- Three status lamps (green, yellow, red) sit on a small circuit board behind a plastic front. This part brings their light to the outside and closes the holes.
- Datum: x forward from the board's front face, z from the middle lamp.
- Lamps: in one upright row at z −6.5, 0 and 6.5.
- The front has a 4.2 hole before each lamp. Its inner face there is at x 5.0, in a recess 19.9 high. Beyond z ±9.1 that face curves toward the board, to x 4.86 at the ends of the recess.
- The outer face is bowed in the upright plane with a radius of 59.3; its foremost point is at x 7.7, z 0. The part should end flush with it.
- The board is screwed down behind, and nothing else holds the part.
- Warm indoor air to 45 °C; no load but a fingertip.
- Quantity: 50,000 a year.

One moulding in clear polycarbonate replaces three loose rods. A bar 5 wide, 18.0 high and 2 thick lies against the inner face of the front. Three rods of 4.0 diameter run from it through the 4.2 holes, and their ends are cut to the bow, so the middle rod is 2.7 long and the outer two slightly shorter. The bar ends at z ±9.0, because the front's inner face is flat only to z ±9.1. A bar of three lamp pitches, 19.5 high, would run 0.1 into the curved ends of that face and not lie flat. At 18.0 it still covers the holes, which end at z ±8.6.

Two legs, 4.2 x 1.4 and 3 long, stand on the board between the lamps. Bar and legs together fill the 5.0 between board and front, so the part is trapped without screws or glue. A fingertip's push goes through the legs into the board.

Everything lies along one direction, so the mould opens straight without slides.

The shared bar has a cost: some light of one lamp reaches its neighbours. Whether a dark lamp still reads as dark has to be tried with the real lamps.

The model, in CadQuery:

```python
"""Light guide. Three rods on a bar; two legs stand on the lamp board.

Here x runs backward, against the brief's x: the board's front face is at x -24.8,
and the middle lamp at y -41, z 42. The bezel is the plastic front.
"""

import cadquery as cq

WIDTH = 103
HEIGHT = 84
WALL = 2
FACE_X, FRONT_X = -26, -32.5
BOW_Z = (15, 69)  # ends of the bowed face
SLOT_PITCH = 6.5
SLOTS_Z = [HEIGHT / 2 + k * SLOT_PITCH for k in range(-4, 4)]
LAMP_Y, LAMP_D, LAMPS_Z = -41, 4.2, SLOTS_Z[3:6]
LAMP_FLOOR_X, LAMP_BOARD_X = -29.8, -24.8
BAR_HIGH = 18  # the bezel's inner face is flat for 18.2


def across(x):
    """Workplane at x, with y to the right and z up."""
    return cq.Workplane("YZ", origin=(x, 0, 0))


def bow():
    """Three points of the bowed face."""
    return [(FACE_X, BOW_Z[0]), (FRONT_X, HEIGHT / 2), (FACE_X, BOW_Z[1])]


def bezel_body():
    """The outside of the bezel behind its bowed face."""
    start, middle, end = bow()
    return (
        cq.Workplane("XZ")
        .moveTo(*start)
        .threePointArc(middle, end)
        .lineTo(0, BOW_Z[1])
        .lineTo(0, BOW_Z[0])
        .close()
        .extrude(WIDTH, both=True)
    )


bar = (
    across(LAMP_FLOOR_X)
    .center(LAMP_Y, HEIGHT / 2)
    .rect(LAMP_D + 0.8, BAR_HIGH)
    .extrude(WALL)
    .edges("|X")
    .fillet(1)
)
rods = (
    across(LAMP_FLOOR_X)
    .pushPoints([(LAMP_Y, z) for z in LAMPS_Z])
    .circle(LAMP_D / 2 - 0.1)
    .extrude(FRONT_X - 1 - LAMP_FLOOR_X)
)
legs = (
    across(LAMP_BOARD_X)
    .pushPoints([(LAMP_Y, z + SLOT_PITCH / 2) for z in LAMPS_Z[:2]])
    .rect(LAMP_D, 1.4)
    .extrude(-(LAMP_BOARD_X - LAMP_FLOOR_X - WALL))
)

result = bar.union(rods).intersect(bezel_body()).union(legs)
```
